A vacuum sensor head's drive sits on a fixed deck above the turning carousel; x,y run in mm from the spindle, depth from the deck's top. It sits 6.8 deep on two brazed posts with 4.96 spigots at (−48,−8) and (−45.5,8), spacing ±0.3, and takes an 8 bush 7.9 deep at the spindle, M3 at (24,−4), (−32.5,19), (7.5,27), (15.95,−6), M2 at (22.2,6.4), (19.7,19.1), (−1.3,23.8), (−5.6,26.3), a 1/4-36 socket at (−21.5,26), 2.5 pins at (−35.25,−9.9), (−16.5,−9.3), a 4 pin at (−6.8,14.1) and a swinging nut 1.9 deep at (5,−11). Along an axis 0.5 deep, 11° off x and 8.5 left of the spindle, a 16 bellows, with its 1 mm end lip, starts at −36 and its 10 head stops at −8, with a 6.4 spring and 6.6-wide, 3.8-deep keels between −47.4 and 26; 6.35 tubes rise at (−44.5,±18), the bush brings 140 N sideways and 16 N up, the stop 62 N; 200 yearly, 130 °C bakeout.

Spindle, stem and detent must keep their places relative to each other, so one milled 304 plate carries them all. It also avoids tooling at 200 a year.

The bellows reaches 8.5 mm below the top, deeper than the 6.8 mm plate, so its bay is cut right through. At 17.2 mm wide it leaves 0.6 mm a side. Its end wall is the stroke's stop, with just over 4 mm of steel left before the bush.

A trough 7 mm wide and 4.1 mm deep runs on along the stem. It clears the spring and locates the keels, yet is narrower than the 10 mm head, which therefore strikes the wall.

One post enters a round hole. The other enters a slot with 0.6 mm of extra length, which absorbs the brazed spacing. A boss 1.1 mm deep lengthens the bush's seat. A 7.8 mm recess, 2.6 mm deep and open at the edge, lets the nut swing. Screw and pin holes run through, so they trap no air. The outline steps in round the tubes.

The model, in OpenSCAD:

```openscad
// Bridge. The spindle stands at x = 6.5, y = 0; z runs up, with the deck's top at 42.5.

$fn = 96;

EPS = 0.01;
TIGHT = 0.02;
PLATE_T = 2.66;  // thickness of the ratchet, pawl and detent arm
AXIS_X = 6.5;  // the carousel's axis, set away from the tubes
STATION_R = 26;
WINDOW_ANGLE = 60;
TUBE_X = -38;
POSTS = [[-41.5, -8], [-39, 8]];
SPIGOT_D = 5;
POST_FLOAT = 0.6;  // a slot in the bridge takes up the spacing of the brazed posts
HUB_D = 23;
PIN_D = 2.5;
BOSS_Z = 34.6;
BRIDGE_Z = 35.7;
DECK_Z = 42.5;
BRIDGE_OUTLINE = [[-46, -12], [-33, -12], [-28, -14.5], [-7, -14.5], [-1, -3], [8, -9], [36, -9], [29, 26], [6, 34], [-20, 34],
                  [-32, 24], [-32, 12.5], [-46, 12.5]];
BRIDGE_R = 3.5;
BUSH_D = 8;
PILLARS = [[30.5, -4], [-26, 19], [14, 27]];
JACK_AT = [-15, 26];
JACK_D = 6.35;
INSULATOR_SCREWS = [[13, 6], [18, 6]];
STEM_Y = 8.5;
STROKE = 6;
DRIVE_ANGLE = asin(STEM_Y / (AXIS_X - TUBE_X));  // puts the air tube midway between the water tubes
TROUGH_X = -48;
TROUGH_W = 7;
TROUGH_Z = 38.4;
BAY_W = 17.2;
BAY_R = 2.5;
BLOCK_FACE = -37.5;
BELLOWS_L = 12;
LIP_T = 1;
NECK_L = 1.5;
BELLOWS_X = BLOCK_FACE + NECK_L + LIP_T;
CAP_X = BELLOWS_X + BELLOWS_L;
HEAD_L = 9;
BAY_END = CAP_X + HEAD_L + STROKE;  // ends the stroke
GUIDE_X = 20;
GUIDE_L = 6;
GUIDE_PITCH = 13;
RATCHET_Z = 45.8;
RATCHET_TOP = RATCHET_Z + PLATE_T;
OVERRUN_PIN = [-4, 15.1];  // keeps the pawl in mesh at the end of the stroke
OVERRUN_D = 4;
OVERRUN_L = 12;
ROLLER_SEAT = 12.11;
DETENT_ANGLE = 13.6;
ARM_REACH = 12;
ANCHORS = [[-36.5, -3], [-18, -6]];
GUIDE_SCREWS = [for (side = [-1, 1]) [GUIDE_X + GUIDE_L / 2, STEM_Y + side * GUIDE_PITCH / 2]];
DIP_D = 7.8;  // clears the roller's nut
DIP_DEPTH = 2.6;

module axis() {
    translate([AXIS_X, 0, 0]) children();
}

module wiper() {
    axis() rotate(WINDOW_ANGLE) translate([STATION_R, 0, 0]) rotate(90) children();
}

module drive() {
    axis() rotate(DRIVE_ANGLE) children();
}

module arm() {
    drive() rotate(DETENT_ANGLE) translate([ARM_REACH, -ROLLER_SEAT, 0]) children();
}

module roller() {
    arm() translate([-ARM_REACH, 0, 0]) children();
}

// cuts a profile from z0 up through the deck
module pocket(z0 = BOSS_Z - EPS) {
    translate([0, 0, z0]) linear_extrude(DECK_Z + EPS - z0) children();
}

module bore(d, places = [[0, 0]], z0 = BOSS_Z - EPS) {
    for (at = places)
        translate([at[0], at[1], z0]) cylinder(d = d, h = DECK_Z + EPS - z0);
}

module bridge_outline() {
    // outer corners, then inner ones
    offset(r = BRIDGE_R) offset(delta = -BRIDGE_R)
        offset(r = -BRIDGE_R) offset(delta = BRIDGE_R)
            union() {
                polygon(BRIDGE_OUTLINE);
                axis() circle(d = HUB_D);
            }
}

module trough() {
    drive() hull()
        for (x = [TROUGH_X + TROUGH_W / 2, -8 - TROUGH_X - TROUGH_W / 2])
            translate([x, STEM_Y]) circle(d = TROUGH_W);
}

module post_slot() {
    along = POSTS[1] - POSTS[0];
    translate(POSTS[1]) rotate(atan2(along[1], along[0])) hull()
        for (side = [-1, 1])
            translate([side * POST_FLOAT / 2, 0]) circle(d = SPIGOT_D);
}

module bellows_bay(corner) {
    drive() translate([(BLOCK_FACE + BAY_END) / 2, STEM_Y])
        offset(r = corner)
            square([BAY_END - BLOCK_FACE - 2 * corner, BAY_W - 2 * corner], center = true);
}

module bridge() {
    difference() {
        union() {
            translate([0, 0, BRIDGE_Z]) linear_extrude(DECK_Z - BRIDGE_Z) bridge_outline();
            axis() translate([0, 0, BOSS_Z]) cylinder(d = HUB_D, h = BRIDGE_Z - BOSS_Z + EPS);
        }
        pocket(TROUGH_Z) trough();
        pocket() bellows_bay(BAY_R);
        axis() bore(BUSH_D);
        bore(SPIGOT_D, [POSTS[0]]);
        pocket() post_slot();
        drive() {
            bore(PIN_D, ANCHORS);
            bore(OVERRUN_D - 0.3, [OVERRUN_PIN]);
            bore(OVERRUN_D - TIGHT, [OVERRUN_PIN], RATCHET_TOP - OVERRUN_L);
        }
        bore(JACK_D, [JACK_AT]);

        // M3
        bore(3, PILLARS);
        arm() bore(3);

        // M2
        drive() bore(2, GUIDE_SCREWS);
        wiper() bore(2, INSULATOR_SCREWS);

        roller() bore(DIP_D, z0 = DECK_Z - DIP_DEPTH);
    }
}

bridge();
```
